- Holds a bearing's inner ring against a shaft shoulder in a robot's wrist, and gives the oil seal its running track.
- Hardened hub: 36.53 to 36.56 mm across, 7.5 mm long. The sleeve stays on it without screws.
- Bearing: inner ring 40 mm bore and 44.6 mm outside; its outer ring starts at 44.7 mm.
- The wrist casting lies 8 mm from the bearing's face within a recess 42 mm across, and 7 mm from it around that. It mustn't be touched.
- Oil seal: 40 x 48 x 4 mm, its lip 1.2 to 2.7 mm from the bearing's face. Hub, bearing and sleeve enter the seal together, sleeve first.
- End load up to 280 N, turning back and forth, in grease.
- 2,000 a year.

A press fit has to do the holding. I grind the bore to 36.5 mm, which makes it 0.03 to 0.06 mm tight. At the loose end the hoop stress is 206,000 × 0.03 / 36.5 = 169 MPa. In a 1.75 mm wall that presses with 16 MPa, and friction at 0.1 holds somewhat over 1 kN, against 280 N. At the tight end the stress nears 340 MPa, about what C45 bears, so I go no tighter.

The outside is ground to 40 mm for the seal's lip. A collar of 43.5 mm, 0.9 mm thick, bears on the inner ring and stays clear of the outer one. The leading end tapers over 2.5 mm, so the lip rides up without being cut.

The sleeve is 7.9 mm long and ends 0.1 mm short of the casting. That way it is pressed home on the bearing and nowhere else. It is turned from tube, as most of a solid bar would end up as chips.

The part in FreeCAD (millimetres):

```python
"""J5 sleeve. z = 0 is the end that enters the seal first; the bearing's face lies at z = 7.9."""

import FreeCAD as App
import Part
from FreeCAD import Vector

J5_RING_BORE = 40
J5_RING_X = 45
SLEEVE_STOP = 37
J5_HUB_D = 36.5

# pressed home against the inner ring, and the oil seal's track
length = J5_RING_X - SLEEVE_STOP - 0.1
edge = 0.2
taper = (2.5, 0.9)  # lead-in for a seal's lip: length, rise

track = J5_RING_BORE / 2
collar = 43.5 / 2
bore = J5_HUB_D / 2

# Points (radius, z), with each outside corner chamfered
outer = [
    (track - taper[1], 0),
    (track, taper[0]),
    (track, 7),
    (collar - edge, 7),
    (collar, 7 + edge),
    (collar, length - edge),
    (collar - edge, length),
]
inner = [
    (bore + edge, 0),
    (bore, edge),
    (bore, length - edge),
    (bore + edge, length),
]

points = [Vector(r, 0, z) for r, z in outer + inner[::-1]]
profile = Part.Face(Part.makePolygon(points + points[:1]))

result = profile.revolve(Vector(0, 0, 0), Vector(0, 0, 1), 360)
Part.show(result)
```
